A standard servo has to work the throttle of a drone's engine from the engine's own 6 mm mounting plate, so that both shake together. From the plate's face, the servo's output axis stands 52 mm off, parallel to the plate, with the case toward the plate. The case needs a pocket of 41 × 21 mm centred 10 mm nearer the plate than the axis, and four M3 screws on 48 × 10 mm. The servo weighs about 80 g and stalls at 3.5 N m on a 13 mm arm. The engine turns at up to 8,000 rpm, among oil and petrol. We build 120 a year.

The engine shakes at 133 Hz, so whatever holds the servo must ring well above that. I use a flat aluminium plate standing edge-on to the engine's plate. Beside the pocket two bars 7.5 mm wide remain. At 8 mm thick they have 640 mm⁴ together, and with servo and bearer, about 120 g at 42 mm, they ring near 610 Hz. In 3 mm sheet it would be near 160 Hz, too close.

The thickness also lets the edge take two M4 threads, 12 mm deep and 24 apart, so no bracket or bend is needed. At stall the arm pulls with 3.5 N m / 13 mm = 269 N. With the arm pointing away from the engine's plate it acts 65 mm out, which is 17.5 N m, or about 730 N on a screw.

The outline is 76 × 36 mm, with 13.5 mm beyond the pocket for the far pair of screws. It is laser-cut from 6061-T6, tapped M3 for all four and anodised.

The part in FreeCAD (millimetres):

```python
"""Servo bearer. It holds the throttle's servo on the engine plate, stiffly enough to ring far above the engine's 133 Hz."""

import FreeCAD as App
import Part
from FreeCAD import Vector

SERVO_POCKET, SERVO_HOLES, SERVO_OFFSET = (41, 21), (48, 10), 10
MOUNT_X = 2030
STANDOFF_L = 90
PLATE_T = 6
PLATE_X = MOUNT_X - STANDOFF_L - PLATE_T
THROTTLE_X = 1992
BEARER_L, BEARER_H, BEARER_T, BEARER_PITCH, BEARER_THREAD = 76, 36, 8, 24, 12


def rod(start, end, d):
    way = end - start
    return Part.makeCylinder(d / 2, way.Length, start, way)


BEARER_SERVO = THROTTLE_X - PLATE_X - PLATE_T


def bearer_blank():
    """Before its edge is tapped; that edge lies on x = 0."""
    blank = Part.makeBox(BEARER_L, BEARER_H, BEARER_T, Vector(0, -BEARER_H / 2, 0))
    corners = [
        e for e in blank.Edges
        if abs(e.CenterOfMass.x - BEARER_L) < 0.001 and abs(e.CenterOfMass.z - BEARER_T / 2) < 0.001
    ]
    blank = blank.makeFillet(8, corners)
    x = BEARER_SERVO - SERVO_OFFSET
    length, width = SERVO_POCKET
    cuts = [Part.makeBox(length, width, BEARER_T, Vector(x - length / 2, -width / 2, 0))]
    for i in (-1, 1):
        for j in (-1, 1):
            place = Vector(x + i * SERVO_HOLES[0] / 2, j * SERVO_HOLES[1] / 2, 0)
            cuts.append(Part.makeCylinder(1.5, BEARER_T, place))  # M3
    return blank.cut(cuts)


part = bearer_blank()
for side in (-1, 1):
    for d, depth in ((4, BEARER_THREAD), (3.3, BEARER_THREAD + 3)):  # M4
        part = part.cut(rod(*(Vector(x, side * BEARER_PITCH / 2, BEARER_T / 2) for x in (0, depth)), d))

result = part.removeSplitter()
Part.show(result)
```
